- Drives a small drone's rotor shaft at one fifth of the motor's speed, through a right angle.
- Datum: rotor axis and the lower face of the shaft's lower bush, which is bronze, 4 mm across. In flight 0.4 N of lift pulls the gear up against that face; at rest it hangs 0.1 mm lower.
- Pinion: brass, 9 teeth, module 0.3, 20°, 3.3 mm over the tips. Its axis is radial, 1.3 mm above the datum, and its teeth reach from 5.9 to 8.7 mm from the rotor axis.
- Shaft: 1.35 mm seat with a raised knurl, lower end 4.0 mm below the datum. From 0.2 mm below the datum it widens, to 1.47 mm at the bush.
- Room: 8 mm radius; 3.4 mm down, or 4.1 mm within a 4.6 mm circle on the axis.
- Up to 8 mN·m at 7,200 rpm, without further greasing. 1.2 million a year.

Five to one on a 9-tooth pinion means 45 teeth. They stand on the face of a ring, between radii of 6.5 and 7.5 mm. At 8 mN·m the tooth force is 8/7 = 1.1 N, which a 1 mm face in acetal should carry. Acetal also runs well on brass and bronze with little grease.

Each tooth has the shape of the rack that rolls on the pinion at its radius, so it changes from inner to outer end. The teeth are set 0.12 mm low, because lift raises the gear against the bush and would otherwise eat into the backlash. Raised, they engage 0.5 mm at the inner end; with the gear hanging, as at every start, still 0.4 mm.

The hub is 3.6 mm across and nearly 4 mm long. Its bore is 0.03 mm under the shaft's seat and grips the knurl, and its top is the thrust face. A 0.9 mm web with six 2.6 mm holes keeps the gear light. The gear is moulded, with teeth and bore in the same mould half, so they stay concentric.

The part in CadQuery (millimetres):

```python
"""Crown gear, teeth up.

The origin lies on the rotor axis, 4.4 mm below the datum, which is the lower face of the lower bush.
The gear is drawn midway in its end float, 0.05 mm under that face.
"""

from math import acos, cos, pi, radians, tan
import cadquery as cq

THIN_WALL = 0.9
DRAFT = 1.0
KNURL_TIGHT = 0.03  # on the diameter, before the knurl is raised
MOTOR_Z = 5.7
MODULE, PINION_TEETH, CROWN_TEETH, PRESSURE_ANGLE, BACKLASH = 0.3, 9, 45, 20, 0.1
RATIO = CROWN_TEETH / PINION_TEETH
CROWN_INNER_R, CROWN_OUTER_R = 6.5, 7.5
MESH_ROOM = 0.12  # keeps the backlash when thrust lifts the gear against its bush
MESH_Z = MOTOR_Z - MESH_ROOM
CROWN_INNER_TIP, CROWN_OUTER_TIP, CROWN_ROOT = 1.08, 1.18, 1.8  # below MESH_Z
CROWN_WEB_Z, CROWN_HUB_D = 2.0, 3.6
BUSH_Z = (4.4, 10.4)
END_FLOAT = 0.1  # of the shaft, along its axis
GEAR_TOP = BUSH_Z[0] - END_FLOAT / 2
SHAFT_Z = 0.4
SEAT_D = 1.35


def slope(angle):
    return tan(radians(angle))


def pinion_half_angle(r):
    """Half the angle that a pinion tooth takes at radius r, and the pressure angle there."""
    pitch_r, alpha = MODULE * PINION_TEETH / 2, radians(PRESSURE_ANGLE)
    there = acos(min(pitch_r * cos(alpha) / r, 1))
    return pi / (2 * PINION_TEETH) + (tan(alpha) - alpha) - (tan(there) - there), there


def crown_tooth_section(r, tip):
    """At each radius the crown's tooth is the rack that rolls on the pinion there."""
    rolling = r / RATIO
    half_angle, pressure = pinion_half_angle(rolling)
    half = lambda depth: rolling * (pi / PINION_TEETH - half_angle) - BACKLASH / 2 + (depth - rolling) * tan(pressure)
    points = [(r, way * half(depth), MESH_Z - depth) for way, depth in ((-1, CROWN_ROOT), (1, CROWN_ROOT), (1, tip), (-1, tip))]
    return cq.Wire.makePolygon([cq.Vector(*p) for p in points], close=True)


def hub_r(z):
    """The hub narrows by the draft both ways from the lower face of the web."""
    return CROWN_HUB_D / 2 - abs(z - CROWN_WEB_Z) * slope(DRAFT)


def make_crown_gear():
    bore_r, lead_in = (SEAT_D - KNURL_TIGHT) / 2, 0.2
    rim_outer_r, rim_inner_r = CROWN_OUTER_R + 0.05, CROWN_INNER_R - 0.1
    web_top, rim_top = CROWN_WEB_Z + THIN_WALL, MESH_Z - CROWN_ROOT
    gear = (
        cq.Workplane("XZ")
        .polyline([
            (bore_r, SHAFT_Z),
            (hub_r(SHAFT_Z), SHAFT_Z),
            (hub_r(CROWN_WEB_Z), CROWN_WEB_Z),
            (rim_outer_r, CROWN_WEB_Z),
            (rim_outer_r, rim_top),
            (rim_inner_r, rim_top),
            (rim_inner_r, web_top),
            (hub_r(web_top), web_top),
            (hub_r(GEAR_TOP), GEAR_TOP),
            (bore_r + lead_in, GEAR_TOP),
            (bore_r, GEAR_TOP - lead_in),
        ])
        .close()
        .revolve(360, (0, 0), (0, 1))
    )
    tooth = cq.Solid.makeLoft(
        [crown_tooth_section(CROWN_INNER_R, CROWN_INNER_TIP), crown_tooth_section(CROWN_OUTER_R, CROWN_OUTER_TIP)], True
    )
    teeth = cq.Workplane("XY").polarArray(0, 0, 360, CROWN_TEETH).eachpoint(lambda loc: tooth.moved(loc))
    holes = cq.Workplane("XY", origin=(0, 0, CROWN_WEB_Z)).polarArray(4.2, 0, 360, 6).circle(1.3).extrude(2, both=True)
    return gear.union(teeth).cut(holes)


result = make_crown_gear()
```
